- Links the shaft of a servo motor to the friction disc of its holding brake; the disc must slide a few tenths of a millimetre along it.
- Torque: 50 N m, either way.
- Shaft: seat 25.04 mm, with a key 8 mm wide whose top is 15.5 mm from the axis. A shoulder and a circlip leave 30 mm for the hub.
- Disc: steel, 3.6 mm thick, 17 mm from the shoulder. It is slid on last, from the circlip's end, with little view of the teeth.
- A plate with a 50 mm bore must pass over the hub during assembly.
- One per motor, 3,000 a year.

The disc is thin, so the torque should spread over many teeth at a large radius. The 50 mm bore caps the size. I choose 30 involute teeth of module 1.5: 48 mm over the tips, with 1 mm to spare all round.

At the 22.5 mm pitch radius, 50 N m is 2,220 N. Over 30 teeth, 3.6 mm of disc and about 2.8 mm of tooth depth, that is 7 MPa; if only a quarter of the teeth bear, 30 MPa.

The hub is C45, turned from bar. Its teeth run out at both ends, so they can be hobbed in one pass. Chamfers 3 mm deep and 2 mm long on their ends lead the disc on.

The 25 H7 bore is shrunk on the shaft, so reversing torque doesn't hammer the key. The broached keyway reaches 15.8 mm from the axis, 0.3 mm over the key, and its corners leave 4.3 mm to the tooth roots.

The model, in FreeCAD:

```python
"""Brake hub."""

import FreeCAD as App
import Part
from FreeCAD import Vector
import math

LEAD = 0.5                 # lead-in chamfers
FLANGE_T = 20
HOUSING_L = 172
MIDDLE_T = 10
Z_HOUSING = -FLANGE_T
Z_MIDDLE = Z_HOUSING - HOUSING_L
Z_BRAKE = Z_MIDDLE - MIDDLE_T
HUB_BORE = 25
HUB_L = 30
Z_HUB = Z_BRAKE - 29
HUB_KEY = (8, 7, 28, 4, Z_HUB - HUB_L / 2)
MODULE = 1.5
TEETH = 30
TOOTH_LEAD = (3, 2)


def polar(r, degrees):
    return Vector(r * math.cos(math.radians(degrees)), r * math.sin(math.radians(degrees)), 0)


def half_section(points):
    """A turned profile of (radius, z) corners, to revolve about z."""
    corners = [Vector(r, 0, z) for r, z in points]
    return Part.Face(Part.makePolygon(corners + corners[:1]))


def spline_flanks(root, tip, thicken):
    """Points up both flanks of each involute tooth, 20 degrees; thicken is added on the pitch circle."""
    pitch = MODULE * TEETH / 2
    base = pitch * math.cos(math.radians(20))

    def involute(r):
        t = math.sqrt(max(r / base, 1) ** 2 - 1)
        return t - math.atan(t)

    def half(r):
        return 90 / TEETH + math.degrees(thicken / 2 / pitch + involute(pitch) - involute(r))

    radii = [root + (tip - root) * k / 4 for k in range(5)]
    return [[polar(r, k * 360 / TEETH + way * half(r)) for r in radii[::-way]] for k in range(TEETH) for way in (-1, 1)]


def spline_outline(flanks):
    edges = []
    for flank, following in zip(flanks, flanks[1:] + flanks[:1]):
        edges.append(Part.Arc(flank[0], flank[2], flank[4]).toShape())
        edges.append(Part.LineSegment(flank[4], following[0]).toShape())
    return Part.Face(Part.Wire(edges))


HUB_TIP_R = MODULE * (TEETH + 2) / 2
HUB_KEYWAY_W, HUB_KEYWAY_TOP = HUB_KEY[0] + 0.02, HUB_BORE / 2 + 3.3
HUB_OUTSIDE = [(HUB_TIP_R - TOOTH_LEAD[0], 0), (HUB_TIP_R, -TOOTH_LEAD[1]), (HUB_TIP_R, TOOTH_LEAD[1] - HUB_L), (HUB_TIP_R - TOOTH_LEAD[0], -HUB_L)]
HUB_INSIDE = [(HUB_BORE / 2 + LEAD, 0), (HUB_BORE / 2, -LEAD), (HUB_BORE / 2, LEAD - HUB_L), (HUB_BORE / 2 + LEAD, -HUB_L)]

# start the turn half a tooth round, so the seam falls in a gap and in the keyway
section = half_section(HUB_OUTSIDE + HUB_INSIDE[::-1])
section.rotate(Vector(0, 0, 0), Vector(0, 0, 1), 180 / TEETH)
hub = section.revolve(Vector(0, 0, 0), Vector(0, 0, 1), 360)

# gaps between the teeth
teeth = spline_outline(spline_flanks(HUB_TIP_R - 2.25 * MODULE, HUB_TIP_R + 0.2, 0)).extrude(Vector(0, 0, -HUB_L))
gaps = Part.makeCylinder(HUB_TIP_R + 2, HUB_L, Vector(0, 0, -HUB_L)).cut(teeth)
hub = hub.cut(gaps)

keyway = Part.makeBox(HUB_KEYWAY_TOP, HUB_KEYWAY_W, HUB_L, Vector(0, -HUB_KEYWAY_W / 2, -HUB_L))
hub = hub.cut(keyway)

result = hub.removeSplitter()
Part.show(result)
```
